A rigid forearm joins the shoulder of a serving robot to the wrist that carries a drink. Each robot has two, so 24 are made a year.

Datum: the wrist's middle; x away from the robot, y up.
- Wrist face: 147 x 148 mm, corner radius 24. M4 threads at (±42, ±66.5) and (±65, ±32); 4 mm dowels at (±65, 0), standing out 6 mm.
- Shoulder face: parallel, 164 mm behind. Its wall is 9 mm thick, with 4.8 mm holes for M4x16 screws from inside at (7, ±52) and (45, ±52). A 5.3 mm hole and a slot for pegs are at (26, ±52). Flat from x = -11 to 61 and y = -71 to 71.
- Robot's side: the rim of its panel reaches x = -5.3, from 102 to 124 mm behind the wrist. The beam passes outside it.
- Load: 80 N down, 184 mm ahead of the wrist, and 25 N at 115 mm.
- The wrist's screws must be reachable from behind.

The shoulder's face lies further out than the wrist, so the beam stands 26 mm off the wrist's middle. Its inner side, at x = -3, clears the panel's rim by 2.3 mm. At the shoulder the load makes 80 N x 0.348 m + 25 N x 0.279 m = 35 N m.

I choose a tall hollow section, 58 x 120 mm with 4 mm walls and six ribs along its inside. Its second moment is about 3.6 million mm⁴ at the insert holes, so the stress is 0.6 MPa. That is low enough to print the beam upright on its flange, although the pull then crosses the layers. The ribs end in four M4 inserts and two pegs. Each upper screw carries about 160 N.

The 11 mm flange matches the wrist. Its eight screws lie outside the beam's outline, where a key reaches them. One dowel has a hole and the other a slot, since printed distances vary. PETG serves throughout.

The part in build123d (millimetres):

```python
"""Arm beam."""

from build123d import *

M4_CLEAR = 4.5
M4_INSERT = 5.6
INSERT_DEPTH = 11
DOWEL_SLIP = 4.2
DOWEL_DEPTH = 7
DOWEL_SLOT = 7                               # of two dowels in a print, the second enters a slot
PEG = 5.0
PEG_HEIGHT = 4
SHOULDER = 174
BEAM_WIDE, BEAM_HIGH, BEAM_CORNER, BEAM_WALL, BEAM_OFFSET = 58, 120, 14, 4, 26
BEAM_SCREW = (19, 52)
RIB = 12
WRIST_Y, FLANGE = -251, 11
BEAM_LONG = -WRIST_Y - SHOULDER / 2
COLLAR_WIDE = 147
COLLAR_HIGH = 148
COLLAR_CORNER = 24


def four(x, y):
    return [(x, y), (-x, y), (-x, -y), (x, -y)]


def moved(spots, by):
    return [(x + by[0], y + by[1]) for x, y in spots]


COLLAR_SCREWS, COLLAR_DOWELS = four(42, 66.5) + four(65, 32), [(65, 0), (-65, 0)]
CUT = Mode.SUBTRACT
MIDDLE = [(0, 0)]


def block(wide, high, corner, z0, z1, at=MIDDLE, mode=Mode.ADD, plane=Plane.XY):
    """Rectangles with round corners, extruded from z0 to z1."""
    with BuildSketch(plane.offset(z0)) as outline:
        with Locations(*at):
            RectangleRounded(wide, high, corner) if corner else Rectangle(wide, high)
    extrude(outline.sketch, z1 - z0, dir=plane.z_dir, mode=mode)


def bosses(diameter, z0, z1, at=MIDDLE, mode=Mode.ADD, plane=Plane.XY):
    with BuildSketch(plane.offset(z0)) as outline:
        with Locations(*at):
            Circle(diameter / 2)
    extrude(outline.sketch, z1 - z0, dir=plane.z_dir, mode=mode)


def holes(diameter, z0, z1, at=MIDDLE, plane=Plane.XY):
    bosses(diameter, z0, z1, at, CUT, plane)


def pegs(z, at):
    """Locating pegs with a lead-in."""
    with Locations(*[(x, y, z) for x, y in at]):
        Cylinder(PEG / 2, PEG_HEIGHT - 1, align=(Align.CENTER, Align.CENTER, Align.MIN))
        with Locations((0, 0, PEG_HEIGHT - 1)):
            Cone(PEG / 2, PEG / 2 - 0.8, 1, align=(Align.CENTER, Align.CENTER, Align.MIN))


def dowel_way(plane, long=DOWEL_SLIP, deep=DOWEL_DEPTH):
    """A dowel's hole, or its slot along x, that goes in along the plane's z, with a lead-in."""
    with BuildSketch(plane) as way:
        SlotOverall(long, DOWEL_SLIP) if long > DOWEL_SLIP else Circle(DOWEL_SLIP / 2)
    with BuildSketch(plane) as mouth:
        SlotOverall(long + 2, DOWEL_SLIP + 2) if long > DOWEL_SLIP else Circle(DOWEL_SLIP / 2 + 1)
    extrude(way.sketch, deep, dir=plane.z_dir, mode=CUT)
    extrude(mouth.sketch, 1.2, dir=plane.z_dir, taper=45, mode=CUT)


def level(builder, z):
    """The largest flat face at this height."""
    return builder.faces().filter_by(Plane.XY).filter_by_position(Axis.Z, z - 0.01, z + 0.01).sort_by(SortBy.AREA)[-1]


def outer_edge(builder, z):
    return level(builder, z).outer_wire().edges()


centre = (BEAM_OFFSET, 0)
screws, locators = moved(four(*BEAM_SCREW), centre), moved([(0, BEAM_SCREW[1]), (0, -BEAM_SCREW[1])], centre)
with BuildPart() as beam:
    block(COLLAR_WIDE, COLLAR_HIGH, COLLAR_CORNER, 0, FLANGE)
    fillet(outer_edge(beam, FLANGE), 3)
    chamfer(outer_edge(beam, 0), 1)
    block(BEAM_WIDE, BEAM_HIGH, BEAM_CORNER, FLANGE, BEAM_LONG, [centre])
    # hollow, with ribs for the inserts and pegs at the shoulder
    with BuildSketch():
        with Locations(centre):
            Rectangle(BEAM_WIDE - 2 * BEAM_WALL, BEAM_HIGH - 2 * BEAM_WALL)
        with Locations(*screws, *locators):
            Rectangle(RIB, RIB, mode=CUT)
    extrude(amount=BEAM_LONG, mode=CUT)
    holes(M4_INSERT, BEAM_LONG - INSERT_DEPTH - 2, BEAM_LONG, screws)
    pegs(BEAM_LONG, locators)
    holes(M4_CLEAR, 0, FLANGE, COLLAR_SCREWS)
    for spot, long in zip(COLLAR_DOWELS, (DOWEL_SLIP, DOWEL_SLOT)):
        dowel_way(Plane((*spot, 0)), long)

result = beam.part
```
